The lower left leg of a walking robot turns on a 12 mm knee pin in two needle bearings, 12 x 16 x 10, between fork cheeks 18 mm inboard and 13.5 mm outboard of the leg's plane, with 32 mm thrust washers that press 1.5 mm into it and stand out 5.4 and 1.4 mm. In the standing pose, from the knee axis, a push rod's eye (10 thick, 10.5 radius, 10 mm pin) lies 27.8 mm behind and 28.8 up, and the foot's ball centre 159 ahead, 254.4 down and 5 inboard; the foot has a level top face of 59.7 mm, 11.5 above that centre, and a 14 x 14 mm spigot, flattened behind for an M6 set screw 7.5 mm up. The knee folds from 10° to 138° off straight, and to 145° at its stop; the rod pushes or pulls with up to 5.3 kN, and the ground with up to 324 N sideways; 100 a year.

One piece of 7075 runs from the lever past the knee to the foot's seat, so only the foot's own joint can work loose; its set screw takes threadlocker. At 100 a year milling beats a forging die.

The washers settle the head: 24.5 mm wide between its faces. A slot 11.5 mm wide splits it into two ears, so the rod's pin is held on both sides and the eye has 0.75 mm of room each way. The slot is cut as far round as the rod swings when the knee folds. The bearings lie side by side, as far apart as the head allows.

Below, the leg narrows to a waist about 25 mm wide and 36 deep, then widens to meet the foot's round face. Sideways load bends the waist most: 324 N x 0.21 m = 68 N m, about 45 MPa with the pocket and the rounded corners taken off. That leaves strength to spare for falls, so a 17 mm wide pocket in the inner side saves mass. The spigot enters a 14 mm hole from below, and the set screw comes from the rear, so a worn foot is changed quickly.

CAD program (CadQuery, mm):

```python
"""Shank left. The origin is on the knee axis, in the leg's plane. x runs to the ball's centre, in the standing pose 32 degrees ahead of plumb; y is to the rear, and z, or w, outward."""

import math
import cadquery as cq


def sin(a):
    return math.sin(math.radians(a))


def cos(a):
    return math.cos(math.radians(a))


def polar(r, a, about=(0, 0)):
    return (about[0] + r * cos(a), about[1] + r * sin(a))


def turned(points, angle):
    return [polar(math.hypot(*p), math.degrees(math.atan2(p[1], p[0])) + angle) for p in points]


LINK = 300  # hip to knee, and knee to the ball's centre
SHANK_LEAN = 32
BALL_R, BALL_W = 32, -5
FOLD_MOST = 138
FOLD_STOP = 145
LEAD = 0.5  # lead-in chamfers
TIGHT = 0.03  # on a pressed pin's diameter, or off the bore for a bought one
SNUG = 0.02  # off a dowel's seat and off the knee and rod pins; half of it off a ball bearing's seat
KNEE_NEEDLE = (12, 16, 10)
ROD_BUSH = (10, 12, 10)
CRANK = 40
LEVER_LEAN = 12
EYE_R = 10.5
ROD_PIN, ROD_PIN_HEAD, ROD_PIN_W = (ROD_BUSH[0] - SNUG, 21.5), (14, 1.5), (12, -11)  # under its head: at the crank, at the shank
KNEE_SPACER_D = 32
SPACER_SEAT = 1.5
HEAD_W, HEAD_R, SLOT_W, SLOT_FLOOR, SLOT_END, CHEEK_ROOM = (-12.5, 12), 19.5, 5.75, 9.5, 22, 22
BALL_CUT = 11.5  # the shank ends so far above the ball's centre
SHANK_END = LINK * cos(SHANK_LEAN) - BALL_CUT
BELL_R, FOOT_Y = math.sqrt(BALL_R**2 - BALL_CUT**2), -LINK * sin(SHANK_LEAN)
SHANK_ROWS = [  # level sections: depth under the knee, front, rear, inner side, outer side, how full
    (-48, -52, 66, -20, 19, 5), (0, -52, 56, -20, 19, 5), (22, -52, 28, -19, 18, 4), (36, -55, 9, -16.5, 15.5, 3.6), (52, -60, -6, -15.5, 14.5, 3.4), (72, -69, -22, -14, 13.5, 3.2),
    (100, -85, -43, -12.5, 13, 3), (122, -99, -59, -14.5, 13.5, 3), (140, -111, -72, -18, 14.5, 3), (158, -122, -85, -21.5, 16, 3), (176, -134, -97, -22.5, 15.5, 3),
    (194, -145, -110, -22.5, 14.5, 3), (210, -156, -121, -22, 13, 2.8), (221, -166, -125, -23.5, 14.5, 2.5), (231, -176, -127.5, -28, 18, 2.2),
    (SHANK_END, FOOT_Y - BELL_R, FOOT_Y + BELL_R, BALL_W - BELL_R, BALL_W + BELL_R, 2)]
SHANK_POCKET, SHANK_POCKET_WIDE, SHANK_POCKET_W = [(72, 1), (232, -4)], 17, 7  # in the inner side
SPIGOT = (14, 14)
SET_SCREW = (6, 16)
SET_H = 7.5


def level(z):
    return cq.Workplane("XY", origin=(0, 0, z))


def outline(z0, z1, *discs):
    """A slab between two heights, counter-clockwise like a belt round discs (x, y, r); r < 0 is a hollow, and (x, y) a corner."""
    discs = [(*d, 0)[:3] for d in discs]
    runs = []
    for (x0, y0, r0), (x1, y1, r1) in zip(discs, discs[1:] + discs[:1]):
        way = math.degrees(math.atan2(y1 - y0, x1 - x0) - math.asin((r1 - r0) / math.hypot(x1 - x0, y1 - y0)))
        runs.append((polar(r0, way - 90, (x0, y0)), polar(r1, way - 90, (x1, y1)), way))
    shape = level(z0).moveTo(*runs[-1][1])
    for (_, come, before), (start, end, way), (x, y, r) in zip(runs[-1:] + runs, runs, discs):
        turn = (way - before) % 360 if r > 0 else -((before - way) % 360)
        if math.dist(come, start) > 1e-6:
            shape = shape.threePointArc(polar(r, before - 90 + turn / 2, (x, y)), start)
        shape = shape.lineTo(*end)
    return shape.close().extrude(z1 - z0)


def stadium(a, b, wide, z0, z1):
    return outline(z0, z1, (*a, wide / 2), (*b, wide / 2))


def mouth(point, z, up=1):
    """A place for a hole that goes down from height z, or up from it."""
    return cq.Location((*point, z), (1, 0, 0), 0 if up > 0 else 180)


def bore(place, *steps, lead=0):
    """A stepped hole down from its place: (diameter, depth), ..., with a lead-in."""
    corners, top = [(0, 0)], 0
    for d, depth in steps:
        corners += [(d / 2 + lead, 0), (d / 2, -lead)] if lead and not top else [(d / 2, -top)]
        corners.append((d / 2, -depth))
        top = depth
    corners.append((0, -top))
    hole = cq.Workplane("XZ").polyline(corners).close().revolve(360, (0, 0, 0), (0, 1, 0))
    return cq.Workplane(obj=hole.val().moved(place))


def section(x, y0, y1, z0, z1, mid, upper, lower):
    """A closed curve across X: y0 to y1 wide at height mid, z0 to z1 high. upper, lower: 2 an ellipse, 3 full, 6 nearly square."""
    points = []
    for way, high, power in ((1, z1 - mid, upper), (-1, z0 - mid, lower)):
        fine = [cq.Vector(x, (y0 + y1) / 2 + way * (y1 - y0) / 2 * math.copysign(abs(cos(t / 4)) ** (2 / power), cos(t / 4)), mid + high * abs(sin(t / 4)) ** (2 / power)) for t in range(721)]
        run = [0]
        for a, b in zip(fine, fine[1:]):
            run.append(run[-1] + (b - a).Length)
        i = 0
        for s in (run[-1] * k / 16 for k in range(16)):
            while run[i + 1] <= s:
                i += 1
            points.append(fine[i] + (fine[i + 1] - fine[i]) * ((s - run[i]) / (run[i + 1] - run[i])))
    return cq.Wire.assembleEdges([cq.Edge.makeSpline(points[24:] + points[:24], periodic=True, parameters=list(range(33)))])


def flowing(rows, count, at):
    """A smooth solid along X through rows of sections, which are first spaced evenly on curves that never overshoot them."""
    steps = [math.hypot(b[0] - a[0], max(abs(v - u) for u, v in zip(a[1:5], b[1:5]))) for a, b in zip(rows, rows[1:])]
    rates = [[(v - u) / h for u, v in zip(a, b)] for a, b, h in zip(rows, rows[1:], steps)]
    slopes = [rates[0], *([2 * p * q / (p + q) if p * q > 0 else 0 for p, q in zip(a, b)] for a, b in zip(rates, rates[1:])), rates[-1]]
    wires = []
    for i in range(count):
        s, k = i * sum(steps) / (count - 1), 0
        while k < len(steps) - 1 and s > steps[k]:
            s, k = s - steps[k], k + 1
        t, h = s / steps[k], steps[k]
        row = [(1 + 2 * t) * (1 - t) ** 2 * a + t * (1 - t) ** 2 * h * p + t * t * (3 - 2 * t) * b + t * t * (t - 1) * h * q for a, b, p, q in zip(rows[k], rows[k + 1], slopes[k], slopes[k + 1])]
        wires.append(section(*row).moved(cq.Location(at)))
    return cq.Workplane(obj=cq.Solid.makeLoft(wires))


def sweep_side(angle, distance, z0, z1, size=400):
    """All that lies less than the distance from the origin, measured in the direction of the angle, between two heights."""
    points = turned([(-size, -size), (distance, -size), (distance, size), (-size, size)], angle)
    return level(z0).polyline(points).close().extrude(z1 - z0)


LEVER = polar(CRANK, 180 - LEVER_LEAN)
FOLDED, STOPPED = FOLD_MOST - 90, FOLD_STOP - 90  # square to the folded thigh, toward the shank
UPRIGHT = cq.Plane((0, 0, 0), (cos(SHANK_LEAN), sin(SHANK_LEAN), 0), (0, 0, 1))  # in the shank: x plumb down, y level to the rear
SOLE = cq.Plane(UPRIGHT.toWorldCoords((SHANK_END, FOOT_Y, BALL_W)), UPRIGHT.yDir, UPRIGHT.xDir * -1)  # where the foot meets the shank: z up, x to the rear
SET_MOUTH, KNEE_BORE = 34, KNEE_NEEDLE[1] - 0.05


def make_slot():
    """What the rod and its eye sweep between the shank's ears."""
    floor = sweep_side(180 + STOPPED, SLOT_FLOOR, -SLOT_W, SLOT_W)
    end = sweep_side(180 - LEVER_LEAN, SLOT_END, -SLOT_W, SLOT_W)
    return level(-SLOT_W).circle(2 * CRANK).extrude(2 * SLOT_W).cut(floor.intersect(end))


def make_shank_left():
    shank = (
        flowing([(*row[:5], (row[3] + row[4]) / 2, row[5], row[5]) for row in SHANK_ROWS], 44, UPRIGHT)
        .intersect(outline(-50, 50, (*LEVER, EYE_R), (0, 0, HEAD_R), (55, -69.5, -50), (130, -60), (2 * LINK, -60), (2 * LINK, 60), (130, 60), (50, 83, -60), (5, -2, 24)))
        .cut(sweep_side(FOLDED, CHEEK_ROOM, HEAD_W[1], 50))  # flats between the cheeks
        .cut(sweep_side(FOLDED, CHEEK_ROOM, -50, HEAD_W[0]))
        .cut(make_slot())
        .cut(stadium(*SHANK_POCKET, SHANK_POCKET_WIDE, -50, SHANK_POCKET_W))
    )
    for w, up in zip(HEAD_W, (-1, 1)):
        shank = shank.cut(bore(mouth((0, 0), w, up), (KNEE_SPACER_D, SPACER_SEAT), lead=0.3))
        shank = shank.cut(bore(mouth((0, 0), w - up * SPACER_SEAT, up), (KNEE_BORE, 1.5 * KNEE_NEEDLE[2]), lead=LEAD))
    sole = cq.Location(SOLE)
    spigot = sole * cq.Location((0, 0, 0), (1, 0, 0), 180)
    set_screw = sole * cq.Location((SET_MOUTH, 0, SET_H), (0, 1, 0), 90)
    return (
        shank
        .cut(bore(mouth(LEVER, HEAD_W[0], -1), (ROD_PIN_HEAD[0] + 0.5, ROD_PIN_W[1] - HEAD_W[0]), (ROD_PIN[0] - TIGHT, HEAD_W[1] - HEAD_W[0])))
        .cut(bore(spigot, (SPIGOT[0], SPIGOT[1] + 1), lead=LEAD))
        .cut(bore(set_screw, (SET_SCREW[0], SET_MOUTH)))
    )


result = make_shank_left()
```
